- Connects the upper tag of a bolted fuse link to the moving blades of a 63 A, 690 V switch pole.
- All positions are from the rotor axis, x forward and y up, with z from one face of the pole.
- Fuse: the tag, about 13 mm wide, seats on a forward face at x 36. Its M5 screw is at y 36.5, z 11.25, tightened to 3.5 Nm into a clinch nut with a 6.4 mm shank, pressed in from behind.
- Housing slot for this end: x 33.9 to 36.2, y 27.6 to 44.7, z 2 to 21.5. A seam at z 21.5 leads outside above it; keep live metal back from that corner.
- Blades: points 1.5 mm apart about z 8.5, at 21.5 mm radius and 45 degrees. They arrive sideways and can spread 0.2 mm each. Their drum has a 17 mm radius.
- Current density up to 3.5 A/mm²; 20,000 closings.
- Yearly need: 60,000.

The fuse needs a face that looks forward, and the blades need a knife square to the rotor axis. One 90 degree bend in 1.9 mm copper gives both, with no joint to heat up.

The knife starts at 45 degrees, 1 mm clear of the drum, and then runs straight forward to the bend. It is 10 mm wide: 19 mm², or 3.3 A/mm² at 63 A. Only its ground end is thinner. There, 12 degree ramps bring the upper edge, where the blades arrive, down to 1.05 mm, so it slips into the 1.5 mm gap and then spreads each blade by 0.2 mm. The ramps start 3 mm from the knife's middle and leave 18.15 mm², or 3.47 A/mm², just under the 3.5 allowed. Ramps on both edges, starting at 2.2 mm, would leave only 15.7 mm², or 4.0 A/mm². The lower edge needs none, as the blades never cross it.

The contact for the fuse's lower tag is otherwise this one's mirror image, but its blades arrive from above too. Its designer is asked to put the same ramps on its upper edge, not on the mirrored one.

The pad is 16.5 mm high and fits the housing slot closely, so the slot takes the 3.5 Nm when the fuse screw is tightened. A 6.4 mm hole takes the clinch nut. Toward its upper end the pad narrows by 6 mm on the seam's side, which lengthens the path from live copper to the outside.

It is made in a progressive die, then ground on the ramps and silvered.

CAD program (CadQuery, mm):

```python
"""Upper fuse contact."""

from math import cos, radians, sin, tan
import cadquery as cq

WALL = 2
PITCH = 23.5
POLE = PITCH - WALL
COPPER = 1.9
COPPER_BEND = 1.6
KNIFE_Z, KNIFE_WIDTH, KNIFE_R, RAMP_START, LEAD_IN, LEAD_IN_END = 8.5, 10, 23, 3, 12, 23.2
FUSE_KNIFE = 45
PAD_X, PAD_START, PAD_END, PAD_SETBACK, ARM_Y = 36, 28, 44.5, 6, 21
FUSE_Y = 73 / 2
CLINCH_R = 3.2
BAY = 22.5  # width of the fuse's bay, from z 0; the screw is in its middle


def polar(radius, angle):
    return radius * cos(radians(angle)), radius * sin(radians(angle))


NECK_Z = KNIFE_Z + COPPER / 2 + COPPER_BEND
WIDE_FROM, WIDE_TO = WALL + 0.1, POLE - 0.1


def knife():
    """A fixed contact's knife along a centre line that ends along X, and the bend toward +z into the pad."""
    half = KNIFE_WIDTH / 2
    start = PAD_X - COPPER - COPPER_BEND
    tip_x, tip_y = polar(KNIFE_R, FUSE_KNIFE)
    side_x, side_y = polar(half, FUSE_KNIFE + 90)
    mid_x, mid_y = polar(half, FUSE_KNIFE / 2 + 90)
    blade = (
        cq.Workplane("XY", origin=(0, 0, KNIFE_Z - COPPER / 2))
        .moveTo(start, ARM_Y - half)
        .lineTo(start, ARM_Y + half)
        .lineTo(ARM_Y, ARM_Y + half)
        .threePointArc((ARM_Y + mid_x, ARM_Y + mid_y), (ARM_Y + side_x, ARM_Y + side_y))
        .lineTo(tip_x + side_x, tip_y + side_y)
        .threePointArc(polar(KNIFE_R - half, FUSE_KNIFE), (tip_x - side_x, tip_y - side_y))
        .lineTo(ARM_Y + half * tan(radians(FUSE_KNIFE / 2)), ARM_Y - half)
        .close()
        .extrude(COPPER)
    )

    # ramps that spread the blades, on the upper edge only, where they arrive
    run = half + 1 - RAMP_START
    ramp = [
        (COPPER / 2, -RAMP_START),
        (COPPER / 2 + 1, -RAMP_START - run),
        (COPPER / 2 - run * tan(radians(LEAD_IN)), -RAMP_START - run),
    ]
    along = cq.Plane(origin=(0, 0, KNIFE_Z), xDir=(0, 0, 1), normal=(*polar(1, FUSE_KNIFE), 0))
    for i in (1, -1):
        blade = blade.cut(
            cq.Workplane(along).polyline([(i * x, y) for x, y in ramp]).close().extrude(LEAD_IN_END)
        )

    rise = NECK_Z - KNIFE_Z
    bend = (
        cq.Workplane("YZ", origin=(start, ARM_Y, KNIFE_Z))
        .rect(KNIFE_WIDTH, COPPER)
        .revolve(90, (0, rise, 0), (-1, rise, 0))
    )
    return blade.union(bend)


def make_upper_fuse_contact():
    # The pad's edge falls away from the seam under the side wall
    pad = (
        cq.Workplane("YZ", origin=(PAD_X, 0, 0))
        .polyline([
            (ARM_Y - KNIFE_WIDTH / 2, NECK_Z),
            (PAD_START, NECK_Z),
            (PAD_START, WIDE_FROM),
            (PAD_END, WIDE_FROM),
            (PAD_END, WIDE_TO - PAD_SETBACK),
            (PAD_START, WIDE_TO),
            (ARM_Y - KNIFE_WIDTH / 2, WIDE_TO),
        ])
        .close()
        .extrude(-COPPER)
        .edges("|X")
        .filter(lambda e: e.Center().y > ARM_Y)
        .fillet(1)
    )
    clinch = cq.Workplane("YZ", origin=(PAD_X, FUSE_Y, BAY / 2)).circle(CLINCH_R).extrude(-COPPER)
    return pad.cut(clinch).union(knife())


result = make_upper_fuse_contact()
```
